A vacuum interrupter for a 12 kV breaker has one contact that stands still. This stem carries it, brings in the current and closes the bottle's lower end. z = 0 on its seat.

- 630 A continuous, 20 kA for 4 s. The contacts press on it with 2.3 kN.
- Stands on a copper bar 8 mm thick. An M10 bolt from below reaches 19.5 mm in.
- A metal cap, 1 mm thick with a 26 mm hole, lies at z 8 to 9 and must be joined vacuum-tight.
- The contact is a disc Ø40 whose back lies at z 63, with a spigot Ø15.9, 4.9 mm long. Its four slots begin 11.3 mm from the axis and must not be bridged.
- A vapour shield surrounds the stem from z 44 up; its mouth is Ø38. Keep 7 mm clear.
- All joints are brazed in one pass of a vacuum furnace, and the vacuum must last for 30 years.
- 900 a year.

Any gas that the metal gives off would spoil the vacuum, so the stem is oxygen-free copper, turned from bar.

The shank is Ø22. Its edge stays just inside the contact's slots, so the braze cannot bridge them, and 8 mm remain to the shield's mouth. Beside the M10 thread its section is 380 - 78 = 302 mm². That gives 2.1 A/mm² at 630 A, and 2300 / 302 = 7.6 MPa under the contacts' force, which copper softened by the furnace still bears.

The foot is Ø40 and 8 mm thick. It gives the current a broad face on the bar, and the cap a ledge to be brazed on. A collar of Ø25.9 centres the cap's hole.

At the top a recess, Ø16 and 5 mm deep, centres the contact. The thread is 23 mm deep, so the bolt does not bottom. Its hole is blind, with 30 mm of solid copper between it and the recess.

CAD program (CadQuery, mm):

```python
"""Fixed stem."""

import math
import cadquery as cq

STEM_D = 22
STEM_THREAD = 23
STEM_FOOT_D = 40
STEM_FOOT_T = 8
BUTT_T = 7
BUTT_Z = 70
SPIGOT_D = 16
SPIGOT_L = 5
CAP_T = 1
CAP_HOLE = 26
PITCH = {3: 0.5, 4: 0.7, 5: 0.8, 6: 1, 8: 1.25, 10: 1.5, 12: 1.75, 13.16: 1.337, 14: 1.5, 16: 2, 22: 1.5}  # of the threads; 13.16 is G1/4


def turn(*profile):
    """A profile of (radius, z) revolved about z."""
    return cq.Workplane("XZ").polyline(profile).close().revolve(360, (0, 0, 0), (0, 1, 0))


def tapped(d, mouth, end):
    """A blind tapped hole on the z axis; the core hole runs on for the tap."""
    way, core = math.copysign(1, end - mouth), round(d - PITCH[d] + 0.01, 1) / 2
    floor = end + 2 * way * PITCH[d]
    return turn((0, mouth), (d / 2, mouth), (d / 2, end), (core, end), (core, floor), (0, floor + way * core * math.tan(math.radians(20))))


seat, end = STEM_FOOT_T + 3 * CAP_T, BUTT_Z - BUTT_T
stem = (
    cq.Workplane("XY")
    .circle(STEM_FOOT_D / 2)
    .extrude(STEM_FOOT_T)
    .faces("<Z")
    .edges()
    .fillet(2)
    .faces(">Z")
    .workplane()
    .circle((CAP_HOLE - 0.1) / 2)
    .extrude(seat - STEM_FOOT_T)
    .faces(">Z")
    .edges()
    .chamfer(1)
    .faces(">Z")
    .workplane()
    .circle(STEM_D / 2)
    .extrude(end - seat)
    .faces(">Z")
    .workplane()
    .hole(SPIGOT_D, SPIGOT_L)
    .cut(tapped(10, 0, STEM_THREAD))
)

result = stem
```
